Eight settings on a guitar floor unit have a knob each, turned by hand on a dim stage. At 20,000 units that is 160,000 knobs a year.

Datum: the end of the potentiometer's shaft, heights positive upward.
- The shaft is 6 mm in diameter with a flat over its last 7 mm that leaves 4.5 mm. It turns 150 degrees each way from the middle, where the flat faces the player.
- The potentiometer's 7 mm bush ends at −10.
- The panel's face is at −10.5, with a 13 mm opening that the knob should hide.
- The next knobs are 32 mm away, and fingers need about 10 mm between them.
- Guard bars nearby reach +9; stay below them.
- It pushes on without tools, must not wobble, and shows its setting at a glance. It should look bright.

A 20 mm body, 20.8 mm over its twelve grip ribs, hides the opening and leaves 11 mm for fingers. The skirt ends at −9.7, so it clears the panel by 0.8 mm, and the top is at 2.4, well under the bars.

I mould it in ABS, which plates well, and chrome it. A solid knob would sink as it cools, so it is cored out to a skirt of about 1.8 mm and a top of 2.4 mm, with a boss in the middle. The shaft's end bears on the underside of the top, which sets the height.

The boss has a D-shaped bore. Three small ribs opposite and beside the flat stand 0.2 mm into the shaft's circle; they crush as the knob goes on and press the shaft against the flat, which takes up the play. The bore is masked during plating to keep that fit.

The chromed top would show a sink mark above any wall over about 60% of its own thickness. A round boss would be 2.9 mm thick between the bore's flat and its outside, and 1.4 mm round the rest of the bore; a top of 1.8 mm, like the skirt, would allow only 1.1 mm. So the boss has a flat on that side too, 2.9 mm from the axis, which leaves 1.4 mm all round, and the top is 2.4 mm thick, which brings the boss's wall to 58% of it.

A groove 1 mm wide and 5 mm long in the top, opposite the flat, points away from the player at mid-setting. It is only 0.4 mm deep, and chromed like the top around it, it wouldn't show at a glance on a dim stage, so I have it filled with matt black paint after plating.

The model, in CadQuery:

```python
"""Tone knob."""

import math

import cadquery as cq

SHAFT_D = 6
SHAFT_FLAT = 4.5
FLAT_L = 7
TONE_KNOB_D = 20
KNOB_H = 12.1
KNOB_WALL = 1.8
KNOB_TOP = 2.4  # thick enough to hide the boss's sink mark
BOSS_FLAT = 2.9  # from the axis
RIB_R, RIB_BITE = 0.5, 0.2  # crush ribs in a knob's bore


def bore_profile(grow=0):
    """The D bore's outline, moved outward by grow."""
    return (
        cq.Sketch()
        .circle(SHAFT_D / 2 + 0.02 + grow)
        .parray(SHAFT_D / 2 + RIB_R - RIB_BITE, 180, 180, 3)
        .circle(RIB_R - grow, mode="s")
        .reset()
        .push([(0, SHAFT_FLAT + grow)])
        .rect(SHAFT_D + 1, SHAFT_D, mode="s")
        .reset()
    )


def make_knob(d):
    """Its origin is where the shaft's end bears."""
    skirt = KNOB_TOP - KNOB_H
    base = cq.Vector(0, 0, skirt)
    knob = (
        cq.Workplane(obj=cq.Solid.makeCone(d / 2, d / 2 - 0.7, KNOB_H, base))
        .faces(">Z")
        .edges()
        .fillet(1)
    )
    knob = knob.cut(
        cq.Workplane(obj=cq.Solid.makeCone(d / 2 - KNOB_WALL, d / 2 - 0.6 - KNOB_WALL, -skirt, base))
    )
    post_h = FLAT_L - 0.5
    knob = knob.union(
        cq.Workplane(obj=cq.Solid.makeCone(4.2, 4.4, post_h, cq.Vector(0, 0, -post_h)))
    )
    knob = (
        knob.edges("%CIRCLE")
        .filter(lambda e: abs(e.Center().z) < 0.01)
        .fillet(0.5)
    )

    # a drafted flat on the boss, so that its wall is no thicker beside the bore's flat
    flat = (
        cq.Workplane("YZ")
        .polyline([(BOSS_FLAT, 0), (BOSS_FLAT - 0.1, -FLAT_L), (5, -FLAT_L), (5, 0)])
        .close()
        .extrude(4.5, both=True)
    )
    knob = knob.cut(flat)

    # grip ribs
    rib = cq.Solid.makeCone(1, 0.3, KNOB_H - 2)
    ribs = (
        cq.Workplane(origin=(0, 0, skirt))
        .polarArray(d / 2 - 0.6, 0, 360, 12)
        .eachpoint(lambda loc: rib.moved(loc), True)
    )
    knob = knob.union(ribs)

    # its ribs press a 6 mm D shaft against the flat
    mouth = bore_profile(FLAT_L * math.tan(math.radians(0.6)))
    bore = (
        cq.Workplane()
        .placeSketch(bore_profile(), mouth.moved(cq.Location(cq.Vector(0, 0, -FLAT_L))))
        .loft()
    )
    return knob.cut(bore)


# filled with matt black paint after plating
pointer = cq.Workplane(origin=(0, -5, KNOB_TOP)).box(1, 5, 0.8)

result = make_knob(TONE_KNOB_D).cut(pointer)
```
